In a washer pump that runs at 3,000 rpm either way, this part carries the ring magnet on a fixed 4 mm stainless shaft and drives the impeller with about 0.07 N m, but only after the magnet has turned freely for at least three quarters of a turn. Heights count from the thrust washer under it: the magnet, 19 mm outside with an 8 mm bore that has a flat 3.4 mm from the axis, sits at 23.2 to 63.2 mm; the impeller's bore widens from 7.3 mm at the bottom to 7.7 mm at 15.2 mm, and its driving tooth, 40 degrees wide and reaching 9.2 mm from the axis, stands from 9.2 to 15.2 mm; the closed well round the rotor ends at 66 mm, where it is 20.3 mm wide. It runs in water-based cleaner, perhaps in trapped air at the top; yearly need 20,000.

Bearing, magnet carrier and clutch are one moulding here. Acetal slides well on stainless steel, wet or briefly dry.

- **Magnet.** The plastic is moulded through its bore. A 19 mm disc below and a 10 mm collar above trap it, and the bore's flat passes the torque.
- **Bearing.** The bore is drilled to 4.2 mm from both ends, as a core for 65 mm of length needs draft and would leave it tapered. It has 0.1 mm of play a side.
- **Tooth.** It is 40 degrees wide. With the impeller's 40 degrees, 280 degrees remain free, so the magnet starts unloaded. The teeth overlap by 5.6 mm, about 30 mm² of face. At 6.5 mm radius they carry 0.07 / 0.0065 = 11 N, or 0.4 MPa.
- **Neck.** It tapers from 7.2 to 6.8 mm, in step with the impeller's bore, and so keeps 0.25 mm a side for free turning.
- **Length.** 65.1 mm leaves 0.9 mm of end play in the well.

CAD program (CadQuery, mm):

```python
"""Rotor sleeve. z points up, from 2.8 mm below the top of the thrust washer."""

import math

import cadquery as cq

DRAFT = 0.7
WALL = 2
STACK_Z = 26
STACK_H = 40
SHAFT_D = 4
SHAFT_L = 80
MAGNET_D, MAGNET_BORE, MAGNET_FLAT, SLEEVE_D, COLLAR_D, ROTOR_Z = 19, 8, 3.4, 7.2, 10, 2.9
DOG, DOG_D, DOG_Z, DOG_TOP, DOG_PLAY, DISC_T = 40, 18.6, 12, 18, 0.4, 2.4
ROTOR_BORE = SHAFT_D + 0.2


def boss(diameter, z, height):
    """A drafted round boss that narrows away from z."""
    return (
        cq.Workplane("XY", origin=(0, 0, z))
        .circle(diameter / 2)
        .extrude(height, taper=DRAFT)
    )


def dog(z, height):
    """A drafted drive tooth, DOG degrees wide."""
    r, a = DOG_D / 2, math.radians(DOG)
    return (
        cq.Workplane("XY", origin=(0, 0, z))
        .moveTo(0, 0)
        .lineTo(r, 0)
        .threePointArc(
            (r * math.cos(a / 2), r * math.sin(a / 2)),
            (r * math.cos(a), r * math.sin(a)),
        )
        .close()
        .extrude(height, taper=DRAFT)
    )


def make_magnet():
    return (
        cq.Workplane("XY", origin=(0, 0, STACK_Z))
        .circle(MAGNET_D / 2)
        .circle(MAGNET_BORE / 2)
        .extrude(STACK_H)
        .union(
            cq.Workplane("XY", origin=(0, 0, STACK_Z))
            .center(MAGNET_FLAT + 1, 0)
            .rect(2, MAGNET_BORE)
            .extrude(STACK_H)
        )
    )


bored = True

neck = DOG_TOP + DOG_PLAY
result = (
    boss(SLEEVE_D, neck, ROTOR_Z - neck)
    .union(boss(COLLAR_D, STACK_Z, neck - STACK_Z))
    .union(boss(MAGNET_D, STACK_Z, -DISC_T))
    .union(dog(STACK_Z, DOG_Z + DOG_PLAY - STACK_Z))
    .union(
        cq.Workplane("XY", origin=(0, 0, STACK_Z))
        .circle(COLLAR_D / 2)
        .extrude(STACK_H + WALL)
    )
    .cut(make_magnet())
)
if bored:
    result = result.cut(cq.Workplane("XY").circle(ROTOR_BORE / 2).extrude(SHAFT_L))
```
